A compass needle 0.3 mm thick, with a 2.7 mm hole at its centre, needs a bearing by which it hangs on a fixed steel point. Measured from the needle's upper face, the point's tip stands 1.2 mm higher and the underside of a cover glass 2.4 mm higher. The point is a 30 degree cone with a tip radius of 0.05 mm, on a stem 1 mm thick. Needle and bearing must hang level, turn with very little friction, and find their seat again after the compass has been upside down. The bearing must be non-magnetic and permanently fast on the needle, which weighs only a fraction of a gram. Quantity: 300 a year.

Hanging level means that the seat must lie above the needle, so the cap is a small dome with its socket reaching 1.2 mm above the needle's face. It is turned from C260 brass bar, which is non-magnetic and soft enough to stake.

The socket is a 60° cone that widens into a flared mouth, with no step to catch the point, and ends in a 0.1 mm radius, twice that of the tip. It is 1.7 mm deep in all. The dome is 1.9 mm high and clears the glass by 0.5 mm, so the cap can drop only 0.5 mm when inverted and slides back down the cone.

A 3 mm shoulder rests on the needle. Below it, a 2.6 mm spigot is staked: the punch swells it to fill the 2.7 mm hole, flares its rim to 3 mm under the needle, and burnishes the seat with the same stroke.

The part in CadQuery (millimetres):

```python
"""Cap."""

from math import cos, radians, sin, tan
import cadquery as cq

NEEDLE_T = 0.3
NEEDLE_HOLE_D = 2.7
CAP_D, CAP_H = 3, 1.9
SPIGOT_D, SPIGOT_L = 2.6, 0.6  # before staking
STAKE_D, STAKE_H, MOUTH_D = 3, 0.2, 2.5  # the punch swells the spigot in the needle and flares its rim
SOCKET_H, SOCKET_ANGLE, SOCKET_R = 1.2, 60, 0.1  # one cone from the mouth to a round seat, which the punch's nose burnishes


def polar(r, angle):
    return r * cos(radians(angle)), r * sin(radians(angle))


def round_tip(top, r, angle):
    """Where a cone about z runs into its rounded tip, the middle of the tip's arc, and the height of its sharp apex."""
    x, z = polar(r, angle / 2)
    mid_x, mid_z = polar(r, 45 + angle / 4)
    return (x, top - r + z), (mid_x, top - r + mid_z), top - r + r / sin(radians(angle / 2))


staked = True

r, slope, hole = CAP_D / 2, tan(radians(SOCKET_ANGLE / 2)), NEEDLE_HOLE_D / 2
seat, seat_mid, apex = round_tip(SOCKET_H, SOCKET_R, SOCKET_ANGLE)
if staked:
    rim = -NEEDLE_T - STAKE_H
    spigot = [((apex + NEEDLE_T) * slope, -NEEDLE_T), (MOUTH_D / 2, rim), (STAKE_D / 2, rim), (hole, -NEEDLE_T), (hole, 0)]
else:
    spigot = [((apex + SPIGOT_L) * slope, -SPIGOT_L), (SPIGOT_D / 2, -SPIGOT_L), (SPIGOT_D / 2, 0)]
dome_x, dome_z = polar(r, 45)

result = (
    cq.Workplane("XZ")
    .moveTo(0, SOCKET_H)
    .threePointArc(seat_mid, seat)
    .polyline([*spigot, (r, 0), (r, CAP_H - r)], includeCurrent=True)
    .threePointArc((dome_x, CAP_H - r + dome_z), (0, CAP_H))
    .close()
    .revolve(360, (0, 0, 0), (0, 1, 0))
)
```
